- Lower half of a floor panel's shell. It takes the tension when the panel bends.
- Datum: the top faces of four pedestal heads, 75 mm square, centred on the corners of a 600 mm square. The shell's corners stand on them and earth through them.
- Beams 21 mm wide and 32 mm high stand on the heads and run along the square's sides, leaving a 579 mm opening. The shell hangs in it, with a rim over the beams. The corners must touch before the rim does.
- A flat steel sheet, 597 mm square and 0.8 mm thick, closes the top and must be tied to this part over its whole area.
- Foamed cement is pumped in after closing and coating, with a 0.06 mm coat on shell and beams.
- Loads: 3.55 kN on a 25 mm square anywhere, or 16 kN/m².
- Nothing may hang below the datum.
- 100,000 a year.

One drawn sheet can be tray, rim and shear ties together. It is 1.2 mm DC01, drawn in two stages, restruck, trimmed and pierced.

The body is 578 mm wide at the top, 0.5 mm clear a side, and its walls slope 3 degrees to release from the die and drop in easily. A depth of 32.2 mm puts the corners down first; two coats leave 0.08 mm under the rim, which laps each beam by 9 mm. The corners are masked bare for earthing.

Inside the deep border the floor rises to 17 mm below the rim. From it stand 8 x 8 domes, 64 mm apart, with 12 mm flat crowns for spot welds to the sheet. They stretch the steel by about 20%; 4 mm more height would need about 27%, near tearing.

Two 16 mm holes, between domes at opposite corners, let cement in and air out.

The part in FreeCAD (millimetres):

```python
"""Pan. Z points up from the middle of the rim's underside, 32.2 mm above the pedestal heads' top faces."""

import FreeCAD as App
import Part
from FreeCAD import Vector
from math import radians, sqrt, tan

GRID = 600
PANEL = GRID - 0.25  # mates with the next panel on the standard 600 mm access floor grid
STRINGER_H = 32
TRIM_T = 1.2
GLUE = 0.15  # holds a plastic trim, TRIM_T thick, to the steel's edge
SHEET_R = 2
PAN_T, PAN_W, PAN_R, PAN_DRAFT = 1.2, 578, 12, 3
PAN_FILLET, FLANGE_FILLET = 5, 2.4  # the flange's radius clears the stringer's corner
RIM_GAP = 0.2  # two coats take 0.12 of it: the corners seat first, and the flange under a light load
STEP_W, STEP_R, STEP_SLOPE, FLOOR_DEPTH = 540, 40, 55, 17  # from the deep border up to the floor
DOMES, DOME_PITCH, DOME_R, CROWN_D = 8, 64, 30, 12
FILL_D = 16  # the cement is pumped in at one hole until it shows at the other
SHEET_W = PANEL - 2 * (TRIM_T + GLUE)
PAN_DEPTH = STRINGER_H + RIM_GAP  # the deep border stands on the head plates
FILL_AT = [(way * DOME_PITCH * (DOMES / 2 - 1),) * 2 for way in (-1, 1)]  # between the four domes of opposite corners

ORIGIN, X_AXIS, Z_AXIS = Vector(0, 0, 0), Vector(1, 0, 0), Vector(0, 0, 1)


def tapered_square(width, radius, height, taper):
    """A square block with rounded corners. It stands on z = 0 and narrows upwards."""
    mid = width / 2 - radius  # the corners' axes
    top = radius - height * tan(radians(taper))
    profile = Part.makePolygon([
        Vector(-mid - radius, -mid, 0),
        Vector(mid + radius, -mid, 0),
        Vector(mid + top, -mid, height),
        Vector(-mid - top, -mid, height),
        Vector(-mid - radius, -mid, 0),
    ])
    bar = Part.Face(profile).extrude(Vector(0, 2 * mid, 0))
    corner = Part.makeCone(radius, top, height, Vector(mid, mid, 0), Z_AXIS, 90)
    corners = [corner.rotated(ORIGIN, Z_AXIS, angle) for angle in (0, 90, 180, 270)]
    return bar.multiFuse([bar.rotated(ORIGIN, Z_AXIS, 90)] + corners).removeSplitter()


def level_edges(part, z, reach=GRID):
    """The edges that lie flat at this height, less than reach from the axis in x and y."""
    return [
        e for e in part.Edges
        if all(abs(v.Z - z) < 1e-4 and max(abs(v.X), abs(v.Y)) < reach for v in e.Vertexes)
    ]


def short_arc(start, end, centre):
    """The shorter arc from start to end about this centre."""
    out = (start + end) * 0.5 - centre
    middle = centre + out * ((start - centre).Length / out.Length)
    return Part.Arc(start, middle, end).toShape()


def dome(inset):
    """The room under one dome. Its flat crown is spot welded to the top sheet."""
    centre, floor = -sqrt(DOME_R ** 2 - CROWN_D ** 2 / 4), inset - FLOOR_DEPTH
    radius, fillet = DOME_R + inset, PAN_FILLET - inset
    rise = floor + fillet - centre
    foot = sqrt((radius + fillet) ** 2 - rise ** 2)  # where the fillet runs out on the floor
    share = radius / (radius + fillet)
    crown = sqrt(radius ** 2 - (inset - centre) ** 2)
    crown_end = Vector(crown, 0, inset)
    foot_end = Vector(foot, 0, floor)
    joint = Vector(foot * share, 0, centre + rise * share)
    lines = Part.makePolygon([
        crown_end,
        Vector(0, 0, inset),
        Vector(0, 0, floor - 1),
        Vector(DOME_PITCH / 2 - 0.1, 0, floor - 1),
        Vector(DOME_PITCH / 2 - 0.1, 0, floor),
        foot_end,
    ])
    arcs = [
        short_arc(foot_end, joint, Vector(foot, 0, floor + fillet)),
        short_arc(joint, crown_end, Vector(0, 0, centre)),
    ]
    return Part.Face(Part.Wire(lines.Edges + arcs)).revolve(ORIGIN, Z_AXIS, 360)


def pan_form(inset):
    """All that lies over the pan's underside (inset 0) or over its inside (inset PAN_T)."""
    wall, step = inset * tan(radians(90 - PAN_DRAFT) / 2), inset * tan(radians(STEP_SLOPE) / 2)
    floor, bottom, room = inset - FLOOR_DEPTH, inset - PAN_DEPTH, dome(inset)
    body = tapered_square(PAN_W - 2 * wall, PAN_R - wall, PAN_DEPTH, PAN_DRAFT)
    body = body.rotated(ORIGIN, X_AXIS, 180).translated(Vector(0, 0, inset))
    recess = tapered_square(STEP_W + 2 * step, STEP_R + step, PAN_DEPTH - FLOOR_DEPTH, 90 - STEP_SLOPE)
    recess = recess.translated(Vector(0, 0, bottom))
    form = Part.makeBox(GRID, GRID, 10, Vector(-GRID / 2, -GRID / 2, inset))
    form = form.fuse(body).cut(recess).removeSplitter()
    form = form.makeFillet(PAN_FILLET - inset, level_edges(form, bottom))
    form = form.makeFillet(PAN_FILLET - PAN_T + inset, level_edges(form, floor))
    form = form.makeFillet(FLANGE_FILLET + inset, level_edges(form, inset, PAN_W / 2 + 1))
    places = [(i - (DOMES - 1) / 2) * DOME_PITCH for i in range(DOMES)]
    rooms = [room.translated(Vector(x, y, 0)) for x in places for y in places]
    return form.cut(rooms).removeSplitter()


under, inside = pan_form(0), pan_form(PAN_T)
sheet_h = 2 * (PAN_DEPTH + 1)
sheet = Part.makeBox(SHEET_W, SHEET_W, sheet_h, Vector(-SHEET_W / 2, -SHEET_W / 2, -PAN_DEPTH - 1))
sheet = sheet.makeFillet(SHEET_R, [e for e in sheet.Edges if e.BoundBox.ZLength > 1])
sheet = sheet.cut([Part.makeCylinder(FILL_D / 2, sheet_h, Vector(x, y, -PAN_DEPTH - 1)) for x, y in FILL_AT])
pan = sheet.common(under).cut(inside).removeSplitter()

result = pan
Part.show(result)
```
